The electronics on an exoskeleton's left shin need a cover against knocks, clothing and fingers. The shin frame reaches from 38 mm behind to 48 mm ahead of the line from knee to ankle; heights are from its inner face. It is 30 mm high at its upper end and 16 mm at its lower. Boards, leads, brackets and their screws rise to 50 mm. M3 screws enter the frame's front 196, 256, 312 and 366 mm below the knee at 9 mm height, and at 113 mm at 22 mm height; two enter its rear at 150 and 345 mm, 9 mm high. A knee cover of 82 mm radius turns above. A pad holder, 38 mm wide and up to 44 mm high, comes out in front at 140 mm. An actuator's fork, 28 mm wide and up to 35 mm high, comes out behind at 224 mm, with leads at 168 to 184 mm, up to 39 mm high. Two leads from the knee come in over the frame's upper end, up to 33 mm high. The foot's leads leave at the lower end, 26 to 34 mm ahead of the line from knee to ankle and up to 21 mm high. One a year.

One cover a year with openings on four sides suits powder-printed PA12: no mould, no draft, and each opening is free. A 2 mm wall is enough for knocks and saves weight on a swinging leg.

The shell starts 85 mm from the knee's axis, so the turning knee cover clears it by 3 mm, and ends 385 mm down. Its face is highest over the boards, about 69 mm above the frame's inner face, and falls to 28 mm at the ankle, where there is little to cover. Both ends have walls of their own, cut out for the frame and for the leads from knee and foot that pass over it.

The front lies 0.2 mm off the frame and is screwed straight to it. The rear bulges away by a few millimetres, so two bosses inside reach back to the frame, and their screw heads sit in pockets. The pad holder, the fork and the motor's leads each have a notch open toward the rim, so the cover lifts off without unplugging anything.

CAD program (build123d, mm):

```python
"""Shin cover. x points forward and y down the leg, both from the knee's axis; z points outward, and the frame's inner face lies at z = 178."""

import math
from build123d import *

SHIN = 430
WALL = 2
COVER_GAP = 0.2
CLEARANCE = {2.5: 2.9, 3: 3.4, 4: 4.5, 5: 5.5, 6: 6.6, 8: 9}
DRILL_POINT = 140
SHIN_TOP = 208
SHIN_LOW_TOP = 194
SHIN_REAR = -38
SHIN_FRONT = 48
SHIN_END = 385
SHIN_COVER_RIM, SHIN_COVER_START = 182, 85
SHIN_COVER_ROWS = [(65, -41, 240, 16), (145, -43, 247, 20), (225, -45, 246, 24), (305, -43, 229, 21), (385, -41, 206, 8)]  # y, rear, outer face, corner radius
SHIN_FRONT_SCREWS, SHIN_END_SCREWS, SHIN_REAR_SCREWS = [(y, 187) for y in (196, 256, 312)], [(113, 200), (366, 187)], [(y, 187) for y in (150, 345)]
YOKE_AT = (-83, 224, 177)
YOKE_HALF = 14
ARM_AT = 140
HOLDER_HALF = 19
HOLDER_TOP = 222
AXES = {"x": Vector(1, 0, 0), "y": Vector(0, 1, 0), "z": Vector(0, 0, 1)}


def plane_at(axis, at):
    """Sketches lie as (y, z) on x, as (x, z) on y and as (x, y) on z."""
    return {"x": Plane.YZ.offset(at), "y": Plane.XZ.offset(-at), "z": Plane.XY.offset(at)}[axis]


def outline(corners, radius=0):
    """A polygon; a third number rounds that corner."""
    points, edges, ends = [Vector(c[0], c[1]) for c in corners], [], []
    for k, corner in enumerate(corners):
        r, p = corner[2] if len(corner) > 2 else radius, points[k]
        a, b = (points[k - 1] - p).normalized(), (points[(k + 1) % len(points)] - p).normalized()
        half = math.acos(max(-1, min(1, a.dot(b)))) / 2
        ends.append((p + a * (r / math.tan(half)), p + b * (r / math.tan(half))))
        if r:
            edges.append(Edge.make_three_point_arc(ends[-1][0], p + (a + b).normalized() * (r / math.sin(half) - r), ends[-1][1]))
    edges += [Edge.make_line(ends[k - 1][1], ends[k][0]) for k in range(len(ends)) if (ends[k - 1][1] - ends[k][0]).length > 1e-6]
    face = Face(Wire(edges))
    return Sketch([face if face.normal_at().Z > 0 else -face])


def box(x0, x1, y0, y1, radius=0):
    return outline([(x0, y0), (x1, y0), (x1, y1), (x0, y1)], radius)


def discs(d, points=((0, 0),)):
    with BuildSketch() as sketch:
        with Locations(*points):
            Circle(d / 2)
    return sketch.sketch


def pad(sketch, start, end, axis="z", mode=Mode.ADD):
    extrude(plane_at(axis, min(start, end)) * sketch, abs(end - start), dir=AXES[axis], mode=mode)


def pocket(sketch, start, end, axis="z"):
    pad(sketch, start, end, axis, Mode.SUBTRACT)


def mouths(points, at, face):
    """Places on a face such as "+z", with their own z pointing out of it."""
    way = AXES[face[1]] * (1 if face[0] == "+" else -1)
    return [Plane(plane_at(face[1], at).from_local_coords(p), x_dir=AXES["y" if face[1] == "x" else "x"], z_dir=way).location for p in points]


def bored(profile, places, point=False):
    """Holes of (diameter, depth) steps from their mouths; point: they end in the drill's point."""
    d, depth = profile[-1]
    tip = depth + point * d / 2 / math.tan(math.radians(DRILL_POINT / 2))
    section = Plane.XZ * outline([(0, 0), *[(d / 2, -z) for d, z in profile], (0, -tip)])
    cutter = Solid.revolve(section.face(), 360, Axis.Z)
    add([place * cutter for place in places], mode=Mode.SUBTRACT)


def drilled(d, depth, places, point=False):
    bored([(d, 0), (d, depth)], places, point)


def bosses(d, height, places, mode=Mode.ADD):
    """Round bosses that go into the piece from these places."""
    add([place * Pos(0, 0, -height) * Solid.make_cylinder(d / 2, height) for place in places], mode=mode)


def shin_skin(inset):
    front = SHIN_FRONT + COVER_GAP + WALL - inset
    with BuildPart() as skin:
        loft([(plane_at("y", y) * outline([(rear + inset, SHIN_COVER_RIM - inset), (front, SHIN_COVER_RIM - inset), (front, face - inset * 1.04, r - inset), (rear + inset, face - inset * 1.04, r * 0.8 - inset)])).face()
              for y, rear, face, r in SHIN_COVER_ROWS])
    return skin.part


front, rear = SHIN_FRONT + COVER_GAP + WALL, SHIN_REAR - COVER_GAP - WALL
with BuildPart() as room:
    add(shin_skin(WALL))
    pocket(discs(2 * (SHIN_COVER_START + WALL)) + box(-80, 80, SHIN_END - WALL, SHIN), 0, 300)
with BuildPart() as part:
    add(shin_skin(0))
    pocket(discs(2 * SHIN_COVER_START), 0, 300)
    add(room.part, mode=Mode.SUBTRACT)
    pocket(box(SHIN_REAR - COVER_GAP, SHIN_FRONT + COVER_GAP - 0.1, 0, 100), 0, SHIN_TOP + 3)
    pocket(box(SHIN_REAR - COVER_GAP, SHIN_FRONT + COVER_GAP - 0.1, SHIN_END - 10, SHIN), 0, SHIN_LOW_TOP + 0.5)
    pocket(box(22, 38, SHIN_END - 10, SHIN), 0, SHIN_LOW_TOP + 7)  # leads of the foot
    pocket(box(-60, -30, YOKE_AT[1] - YOKE_HALF - 1, YOKE_AT[1] + YOKE_HALF + 1), 0, 214)
    pocket(box(-60, -30, 168, 184), 0, 218)  # leads of the ankle motor
    pocket(box(40, 60, ARM_AT - HOLDER_HALF - 1, ARM_AT + HOLDER_HALF + 1), 0, HOLDER_TOP + 1)
    bosses(9.5, WALL + 1.5, mouths(SHIN_REAR_SCREWS, rear - 1.5, "-x"))
    bored([(6.5, 0), (6.5, 5), (CLEARANCE[3], 5), (CLEARANCE[3], 6 + WALL)], mouths(SHIN_REAR_SCREWS, rear - 5, "-x"))
    drilled(CLEARANCE[3], WALL + 1, mouths(SHIN_FRONT_SCREWS + SHIN_END_SCREWS, front, "+x"))

result = part.part
```
